A small hydraulic damper calms the steering of a pallet wrapping robot. Each of its ends needs a pivot.
- The damper's eye has a 14.2 mm bore, is 29.5 mm wide and 26 mm across. It swings on the pivot as the wheel steers, and must not climb off.
- Each pivot stands on a 10 mm steel plate with a 9 mm hole, reachable from below only.
- The machine's deck lies 37 mm above that plate, and one pivot moves about beneath it.
- The damper pulls or pushes with up to 600 N, square to the pivot, at the middle of the eye.
- Dry indoor use; the damper must be replaceable with ordinary spanners.
- Two per machine, so 500 a year.

Only 7 mm remain between a 30 mm pivot and the deck. A separate M8 screw and washer on top would take 6.9 of them and rub at the first bump. So the head is turned in one with the post: 20 mm across and 3 mm thick, leaving 4 mm free.

The shank is 14 mm across and 30 long, which gives the eye 0.2 mm of play on diameter and 0.5 along it. The post is dropped through the eye first, then held by an M8 screw from under the plate, in a thread 12 mm deep. Nothing would hold a round post while that screw, set in thread lock, is turned: the post would spin in the eye, and the damper couldn't be replaced with spanners. So the head has two flats milled 17 mm apart, for an open spanner up to 6 mm thick, which comes up past the plate's edge and slides into the 7 mm between eye and deck. Even at the flats, the head reaches 1.4 mm past the eye's bore.

That thread makes the foot the weakest section. As a ring of 14 by 8 mm it has 240 mm³, and 600 N at 15 mm height gives 37 MPa. Free-cutting steel is ample, and the whole shape but for the flats comes from one bar in a lathe. Zinc plating keeps it from rusting in the eye.

The part in FreeCAD (millimetres):

```python
"""Damper post."""

import math
import FreeCAD as App
import Part
from FreeCAD import Vector

PITCH = {3: 0.5, 4: 0.7, 5: 0.8, 6: 1, 8: 1.25, 10: 1.5, 12: 1.75}
LEAD_IN = 0.5
DAMPER_POST = (14, 30)
POST_FLATS = 17  # across the head, for an open spanner


def tan(angle):
    return math.tan(math.radians(angle))


def half_section(corners):
    """Half of a turned piece: corners (diameter, z) or (diameter, z, chamfer)."""
    ends = [Vector(c[0] / 2, 0, c[1]) for c in corners]
    points = []
    for i, corner in enumerate(corners):
        p = ends[i]
        if len(corner) > 2:
            for q in (ends[i - 1], ends[(i + 1) % len(ends)]):
                points.append(p + (q - p) * (corner[2] / p.distanceToPoint(q)))
        else:
            points.append(p)
    return Part.Face(Part.makePolygon(points + points[:1]))


def turn(section):
    return section.revolve(Vector(0, 0, 0), Vector(0, 0, 1), 360)


def tapped_hole(d, z, way, depth, drilled):
    """A blind thread on the z axis, with the drill's run-out and point."""
    core = d - PITCH[d]
    return turn(half_section([
        (0, z),
        (d, z),
        (d, z + way * depth),
        (core, z + way * depth),
        (core, z + way * drilled),
        (0, z + way * (drilled + core / 2 / tan(59))),
    ]))


d, length = DAMPER_POST
post = turn(half_section([
    (0, 0),
    (d, 0, LEAD_IN),
    (d, length),
    (20, length),
    (20, length + 3, LEAD_IN),
    (0, length + 3),
]))
post = post.cut(tapped_hole(8, 0, 1, 12, 15))
for side in (-1, 1):  # the flats clear the shank
    x = side * (POST_FLATS / 2 + 5)
    post = post.cut(Part.makeBox(10, 20, 10, Vector(x - 5, -10, length - 5)))

result = post
Part.show(result)
```
